A suction head has a lower plate that can rise 10 mm toward a fixed upper plate when the cups meet a high stack. At two points a post on the lower plate must hold a spring and end that travel.

- Lower plate: 8 mm thick, bore Ø20, with a recess Ø25 × 2 on the underside. Another sheet lies flat against that side.
- At rest the upper plate's face is 91 mm above the lower plate's underside.
- Spring: outside Ø16, wire 1.2 mm, 20 mm long at rest, against the upper plate; 13 N at rest, 29 N at full travel.
- The post must stay fixed through repeated knocks from below.
- Quantity: 300 a year.

The travel sets the height: 91 less 10 gives 81 mm, so the post's top meets the upper plate exactly when the stroke is used up.

The spring needs 20 mm at rest, so its shoulder lies 71 mm up. Above that a neck of Ø12 stands inside the coil, whose bore is 13.6 mm, and keeps it upright. At full travel the spring still has the neck's 10 mm of length, so the post takes the knock and not the coils.

At the foot, a Ø20.05 seat is pressed into the plate from below. A Ø24 collar, 2 mm thick, fills the recess and lies flush, so the sheet below backs the post if the press fit should slip. Above the plate the body is 1 mm thinner, so it passes the bore freely.

All this is one turned profile in aluminium bar, parted off and faced to length.

The model, in build123d:

```python
"""Spring tower."""

import math
from build123d import *

UP = (0, 0, 1)
FAR = (0, 1, 0)
FRONT = (1, 0, 0)
POINT = 0.3  # a 118 degree drill's point, in diameters
PRESS = 0.05
GAUGE = 4  # blind reamed holes up to this size are drilled 0.5 deeper than they are reamed, larger ones 1; this part has none
COVER_T = 1
TRAY_Z = -105
HEAD_PLATE, FLOAT_PLATE = (146, 204, 28, 12), (134, 192, 25.5, 8)
FLOAT = 10
TOWER_D = 20
TOWER_NECK = 12
TOWER_COLLAR = (24, 2)
FLOAT_SPRING = (16, 1.2, 4, 28, 20)  # outside, wire, coils, free and fitted length


def facing(at, way, turn=0):
    """A place whose z points along way."""
    square = FRONT if abs(way[0]) < 1e-6 else FAR if abs(way[1]) < 1e-6 else UP
    return Location(Plane(at, square, way)) * Rot(0, 0, turn)


def bend_points(before, at, after, r):
    """Start, middle and end of the arc of radius r that rounds a corner."""
    a, b = (before - at).normalized(), (after - at).normalized()
    half = math.radians(a.get_angle(b)) / 2
    return at + a * (r / math.tan(half)), at + (a + b).normalized() * (r / math.sin(half) - r), at + b * (r / math.tan(half))


def outline(*points):
    """A face through corners (u, v), or (u, v, radius) where they are rounded."""
    at = [Vector(p[0], p[1]) for p in points]
    bends = [bend_points(at[k - 1], at[k], at[(k + 1) % len(at)], p[2]) if len(p) > 2 and p[2] else (at[k],) for k, p in enumerate(points)]
    edges = []
    for bend, following in zip(bends, bends[1:] + bends[:1]):
        if len(bend) == 3:
            edges.append(Edge.make_three_point_arc(*bend))
        if (following[0] - bend[-1]).length > 1e-6:
            edges.append(Edge.make_line(bend[-1], following[0]))
    face = Face(Wire(edges))
    return face if face.normal_at().Z > 0 else -face


def spun(profile, place=Location(), mode=Mode.ADD):
    """Revolves a profile (radius, z) about a place's z axis."""
    revolve(place * (Plane.XZ * outline(*profile)), Axis.Z.located(place), mode=mode)


def pilot_hole(holes):
    """Diameter and full depth of the drilled hole under a thread or a reamer."""
    if holes.kind == "tap":
        return round(holes.d - holes.pitch + 0.001, 1), holes.depth + (0 if holes.through else 3 * holes.pitch)
    return round(holes.d - 0.2, 1) if holes.d <= 13 else holes.d - 0.5, holes.depth + (0 if holes.through else 1 if holes.d > GAUGE else 0.5)


def cut_holes(groups):
    for holes in groups:
        r, deep, lead = holes.d / 2, holes.depth, holes.lead
        profile = [(0, 0), *([(r + lead, 0), (r, -lead)] if lead else [(r, 0)]), (r, -deep)]
        if holes.kind == "cone":
            profile = [(0, 0), (r, 0), (0, -deep)]
        elif holes.through or holes.kind in ("sink", "bore"):
            profile += [(0, -deep)]
        elif holes.kind == "drill":
            profile += [(0, -deep - POINT * holes.d)]
        else:
            d, full = pilot_hole(holes)
            profile += [(d / 2, -deep), (d / 2, -full), (0, -full - POINT * d)]
        tool = Solid.revolve(Plane.XZ * outline(*profile), 360, Axis.Z)
        with Locations(*[facing(spot, holes.way) for spot in holes.spots]):
            add(tool, mode=Mode.SUBTRACT)


HEAD_PLATE_Z, FLOAT_PLATE_Z = -COVER_T - HEAD_PLATE[3], TRAY_Z + COVER_T
TOWER_H = HEAD_PLATE_Z - FLOAT - FLOAT_PLATE_Z


def tower_flank():
    """A tower is pressed into the floating plate, seats a spring, and stops on the head plate"""
    r, neck, (collar, t), seat = (TOWER_D + PRESS) / 2, TOWER_NECK / 2, TOWER_COLLAR, TOWER_H + FLOAT - FLOAT_SPRING[4]
    return [(collar / 2, 0), (collar / 2, t), (r, t), (r, FLOAT_PLATE[3]), (r - 0.5, FLOAT_PLATE[3] + 2), (r - 0.5, seat), (neck, seat), (neck, TOWER_H - 0.5), (neck - 0.5, TOWER_H)]


def spring_tower_profile():
    return [(0, 0), *tower_flank(), (0, TOWER_H)]


profile = spring_tower_profile()
holes = ()

with BuildPart() as piece:
    spun(profile)
    cut_holes(holes)

result = piece.part
```
